Two thin ASA half shells meet along a horizontal seam on each side of a vehicle's tail. Between their screws the edges run free for 243 mm, and can spring out of line. A small piece on each side should keep them flush: 4 a year.

Measure from the seam's middle. The shells' edges are 1 mm apart, and across the seam the outer skin has a radius of 160 mm. The lower shell is fitted first and keeps the piece; the upper one comes down from above and must find its own way in, and lift off again for service. The piece lies in the water flow, so it should stand out by less than 3 mm. It feels only the spring of the sheet.

Since the upper shell has to come and go, each tab is fixed to one shell alone and laps over the other's edge. It is 28 mm long, half on each side of the seam, 8 mm wide and 1.6 mm thick, so it barely disturbs the flow.

One tab, on the lower shell, would keep the upper edge only from springing outward; nothing would stop it from sinking inward of the lower one. So each seam has a second: the same piece upside down, bonded on the upper shell with its middle 12 mm aft of the first one's, and lapping over the lower edge. It comes and goes with the upper shell, and the 8 mm wide tabs pass each other with 4 mm to spare. Together they hold the edges within 0.2 mm of flush, both ways, where they sit; from there to the screws only the sheet's own stiffness keeps the edges in line. That makes 8 a year, not 4.

The bonded half is curved to the skin's 160 mm radius, which gives the glue an even joint; at the second tab the skin's radius is 157 mm, which changes the joint by only 0.01 mm. The lapping half is straight, for each shell's edge is its widest part and the upper shell comes straight down. A 0.2 mm layer of glue holds the tab off the skin and gives that edge its play, and a 0.8 mm chamfer on the inner edge opens the mouth to 1 mm, so the descending shell slides in behind the first tab while its own tab slides over the lower edge.

ASA matches the shells for bonding and paint. The tab is printed lying on its side, so the layers run along its length and the sheet's spring doesn't pull them apart.

CAD program (OpenSCAD, mm):

```openscad
// Seam tab. Its curved half is bonded on one shell, and the other's edge slides in behind its
// straight half; x points out of the skin, y up on the lower shell's tab and down on the upper's.

$fn = 720;

HULL_R = 177.8;
TAIL_X = 1440;
TAIL_RADIUS = 505;
TAB_X = 1600;  // the lower shell's tab; the upper shell's is the same piece, 12 further aft
TAB = [8, 28, 1.6];

function skin_radius(x) =
    HULL_R - TAIL_RADIUS + sqrt(pow(TAIL_RADIUS, 2) - pow(max(x - TAIL_X, 0), 2));

TAB_SLOPE = asin((TAB_X - TAIL_X) / TAIL_RADIUS);

width = TAB[0];
length = TAB[1];
thickness = TAB[2];
radius = skin_radius(TAB_X) / cos(TAB_SLOPE);

module curved_half() {
    intersection() {
        translate([-radius, 0])
            difference() {
                circle(radius + thickness);
                circle(radius);
            }
        translate([-length / 2, -length / 2])
            square([length, length / 2]);
    }
}

module straight_half() {
    chamfer = thickness / 2;
    polygon([
        [0, 0],
        [thickness, 0],
        [thickness, length / 2],
        [chamfer, length / 2],
        [0, length / 2 - chamfer]
    ]);
}

module tab() {
    linear_extrude(height = width, center = true)
        union() {
            curved_half();
            straight_half();
        }
}

tab();
```
